Inside a robot's turning column, the cables come up through the hollow base joint and must be held just above it, so that they twist below the holding point.

Datum: the lower of two M6 threads in a vertical machined face. x runs along the face, z up.
- The second thread is at x −8, z +24.
- The main bundle, about 26 mm thick, runs vertically at x −66. Its centre is 13 mm behind the plane of the face, where the casting is open. Hold it at z −38.
- A branch about 9 mm thick runs vertically at x −34, 7.5 mm in front of that plane. Hold it at z −28.
- The main bundle may be pulled lengthwise with 100 N.
- Fitters must be able to release either cable without disturbing the other.
- The space is dry, with some grease about.
- 1,000 a year.

Both cables run parallel to the mounting face, one on each side of its plane, so a single flat plate can pass between them. I cut it from 3 mm DC01 by laser, with no bends, and zinc plate it.

The plate reaches sideways from the two screws and drops two tongues, 14 mm wide for the main bundle and 10 mm for the branch. Each cable is tied to its own tongue. The last 6 mm of each tongue widens by 3 mm per side, so that a tie cannot slide off.

The main bundle's pull acts 14.5 mm from the middle of the sheet. On the 14 mm tongue, 100 × 14.5 / (14 × 3² / 6) gives 69 MPa, or 70 with the edges rounded, which mild steel carries. The holes are 6.6 mm for the M6 screws.

The laser leaves sharp edges. The main tongue ends 12 mm below its tie, where the bundle already twists and would chafe on them. So a brushing machine rounds the edges to 0.5 mm on both sides before plating, those of the holes included.

The model, in CadQuery:

```python
"""J1 cable bar. x and y run from the axis of J1, the base joint, and z from the robot's foot.

The brief's datum, the lower thread, is at x 58, z 462, in the face at y 12, which looks toward +y.
"""

import cadquery as cq

CLEAR = {3: 3.4, 4: 4.5, 5: 5.5, 6: 6.6, 8: 9, 10: 11, 12: 13.5, 16: 18}
HUB_BAR_SCREWS = [(58, 462), (50, 486)]
J2_MOTOR_Y = 12
EDGE_ROUND = 0.5  # before plating: the main bundle twists against the end of its tongue
THICKNESS = 3


def tongue_end(tip, width):
    """The corners of a head that keeps a cable tie from sliding off a tongue, which points down."""
    x, z = tip
    side = [(width / 2, 6, 1), (width / 2 + 3, 6, 1), (width / 2 + 3, 0, 2)]
    return [(x - a, z + b, r) for a, b, r in side] + [(x + a, z + b, r) for a, b, r in side[::-1]]


# x, z and the radius that rounds the corner
HUB_BAR = [(-15, 464, 4), *tongue_end((-8, 412), 14), (-1, 446, 3), (19, 446, 3), *tongue_end((24, 422), 10), (29, 446, 3),
           (70, 446, 6), (62, 497, 6), (40, 497, 6), (40, 464, 6)]

part = (
    cq.Workplane("XZ", origin=(0, J2_MOTOR_Y, 0))
    .polyline([(x, z) for x, z, _ in HUB_BAR])
    .close()
    .pushPoints(HUB_BAR_SCREWS)
    .circle(CLEAR[6] / 2)
    .extrude(-THICKNESS)
)

for x, z, radius in HUB_BAR:
    corner = cq.selectors.NearestToPointSelector((x, J2_MOTOR_Y + THICKNESS / 2, z))
    part = part.edges("|Y").edges(corner).fillet(radius)

result = part.faces("|Y").edges().fillet(EDGE_ROUND)
```
